- Purpose: hangs the main lever of a vacuum gate valve from the cover plate.
- Datum: underside of the plate, on the vertical line through the pivot.
- Pivot axis: 51 mm below the datum, for a 12 mm pin.
- Plate: pocket 1.5 mm deep, 68.1 mm along the pivot axis and 36 mm across it, 6 mm corner radii. Two M8 threads 26 mm either side of the datum along that axis; screw heads 13 mm across.
- Lever: 12 mm thick, with a 0.5 mm washer and 0.4 mm of play on each side. Within 12 mm either side of the pivot its edge reaches 23 mm above the axis as it swings; farther out it reaches 44 mm.
- Load: 7 kN, up or down.
- In vacuum, baked at 150 °C, no oil.
- Quantity: 60 a year.

The load pulls the block off the plate as often as it pushes it on, so I want a fork with a broad foot between two screws. It is milled from one bar of 304L, with both cheeks reamed in one set-up so the pin runs true.

The slot is 13.8 mm wide, which is the lever, two washers and the play. It ends 35 mm above the axis and is full width to 28 mm, clear of the lever's 23. Each cheek of the 24 mm fork is 5.1 thick. Across the pin hole that leaves 2 × 5.1 × 12 = 122 mm², or 57 MPa.

The foot is 24 × 68 mm and 11.5 thick, of which 1.5 enters the pocket and squares the block. Fillets of 6.5 mm join it to the fork. They end 1 mm short of the screw heads and keep the bending stress near 60 MPa.

The model, in build123d:

```python
"""Pivot block. The origin lies on the pivot axis, 51 mm below the plate's underside; z is up."""

from build123d import *

EYE_PLAY = 0.4
CLEAR = {3: 3.4, 4: 4.5, 5: 5.5, 8: 9, 10: 11}  # clearance holes
PIN_D = 12
EYE_T = 12
FORK = 24
WASHER_T = 0.5
SLOT_W = EYE_T + 2 * (WASHER_T + EYE_PLAY)
ROOT_R = 6.5
PIVOT_DROP, PIVOT_BASE_L, PIVOT_BASE_T, PIVOT_SCREWS, PIVOT_SLOT = 51, 68, 10, 52, 35
PIVOT_SINK = 1.5  # the block sits in a pocket of the bonnet plate, which keeps the lever in its plane
FROM_FOOT = (Align.CENTER, Align.MIN)


def fork_slot(depth):
    """The room for an eye in a fork, from below the pin up to depth."""
    with BuildPart() as slot:
        with BuildSketch(Plane.YZ), Locations((0, depth)):
            SlotOverall(depth + FORK, SLOT_W, rotation=90, align=(Align.MAX, Align.CENTER))
        extrude(amount=FORK, both=True)
    return slot.part


with BuildPart() as block:
    with BuildSketch(Plane.YZ) as side:
        with Locations((0, -FORK / 2)):
            Rectangle(FORK, PIVOT_DROP + FORK / 2, align=FROM_FOOT)
        with Locations((0, PIVOT_DROP - PIVOT_BASE_T)):
            Rectangle(PIVOT_BASE_L, PIVOT_BASE_T + PIVOT_SINK, align=FROM_FOOT)
        fillet(side.vertices().group_by(Axis.Y)[1].sort_by(Axis.X)[1:3], ROOT_R)
    extrude(amount=FORK / 2, both=True)
    add(fork_slot(PIVOT_SLOT), mode=Mode.SUBTRACT)
    with Locations(Plane.XZ):
        Hole(PIN_D / 2)
    with GridLocations(0, PIVOT_SCREWS, 1, 2):
        Hole(CLEAR[8] / 2)

result = block.part
```
